Nine of these fill each end frame of a bunk bed, and at 72,000 a year this is our most repeated piece.

The spindle stands upright between two rails whose facing edges are 217 mm apart. Each rail has a round socket for it, 12 mm wide and 16 deep. Neighbouring spindles are 88.5 mm away, centre to centre.

The frame is also a guard for children. The gap between two spindles must stay between 60 and 75 mm over the full height, and one spindle must take 500 N pushed sideways at its middle. It can't be reached for repair once the frame is glued. The style is traditional.

The gap rule sets both ends of the profile. At 88.5 mm pitch the spindle may be no thicker than 28.5 mm and no thinner than 13.5. I use 27 mm at the belly and 14 mm at the shoulders, which gives gaps of 61.5 to 74.5 mm.

It is turned from pine rod. Between those limits runs a long belly, a waist of 22 mm and an acorn at each end, all in shallow curves. The profile is the same from both ends, so it can't be glued in upside down.

With 500 N at the middle, the belly sees 27 Nm on 1,930 mm³, or 14 MPa, and the waist about the same. Each end has an 11.9 mm pin, 15 long, with a chamfered tip. It slides into the socket with glue and stops on its shoulder.

The part in CadQuery (millimetres):

```python
"""Spindle."""

import math

import cadquery as cq

COVE = 3.5
END_H = 94
END_Z = 298
CREST_Z = 609
SPINDLE_L = CREST_Z - END_Z - END_H
SPINDLE_R, SPINDLE_WAIST_R, SPINDLE_END_R, SPINDLE_SWELL, SPINDLE_WAIST = 13.5, 11, 7, 42, 60
PIN_D = 11.9
PIN_L = 15


def swell_arc_mid(r, z, swell):
    """Middle of the arc that leaves the swell parallel to the axis and ends at (r, z)."""
    dr, dz = SPINDLE_R - r, abs(z) - swell
    radius = (dr**2 + dz**2) / (2 * dr)
    angle = math.atan2(dr, abs(dz))
    height = swell + math.copysign(radius * math.sin(angle), dz)
    return SPINDLE_R - radius * (1 - math.cos(angle)), math.copysign(height, z)


def spindle_profile():
    """A long belly between two acorns, and a pin at each end."""
    half = SPINDLE_L / 2
    waist = half - SPINDLE_WAIST
    swell = half - SPINDLE_SWELL
    tip = half + PIN_L
    profile = (
        cq.Workplane("XZ")
        .moveTo(0, -tip)
        .lineTo(PIN_D / 2 - 1, -tip)
        .lineTo(PIN_D / 2, -tip + 1)
        .lineTo(PIN_D / 2, -half)
        .lineTo(SPINDLE_END_R, -half)
        .threePointArc(swell_arc_mid(SPINDLE_END_R, -half, swell), (SPINDLE_R, -swell))
        .threePointArc(swell_arc_mid(SPINDLE_WAIST_R, -waist, swell), (SPINDLE_WAIST_R, -waist))
        .threePointArc((SPINDLE_R, 0), (SPINDLE_WAIST_R, waist))
        .threePointArc(swell_arc_mid(SPINDLE_WAIST_R, waist, swell), (SPINDLE_R, swell))
        .threePointArc(swell_arc_mid(SPINDLE_END_R, half, swell), (SPINDLE_END_R, half))
        .lineTo(PIN_D / 2, half)
        .lineTo(PIN_D / 2, tip - 1)
        .lineTo(PIN_D / 2 - 1, tip)
        .lineTo(0, tip)
        .close()
        .val()
    )
    return profile.fillet2D(2 * COVE, [v for v in profile.Vertices() if abs(v.X - SPINDLE_WAIST_R) < 0.01])


result = (
    cq.Workplane("XZ")
    .add(spindle_profile())
    .toPending()
    .revolve(360, (0, 0, 0), (0, 1, 0))
)
```
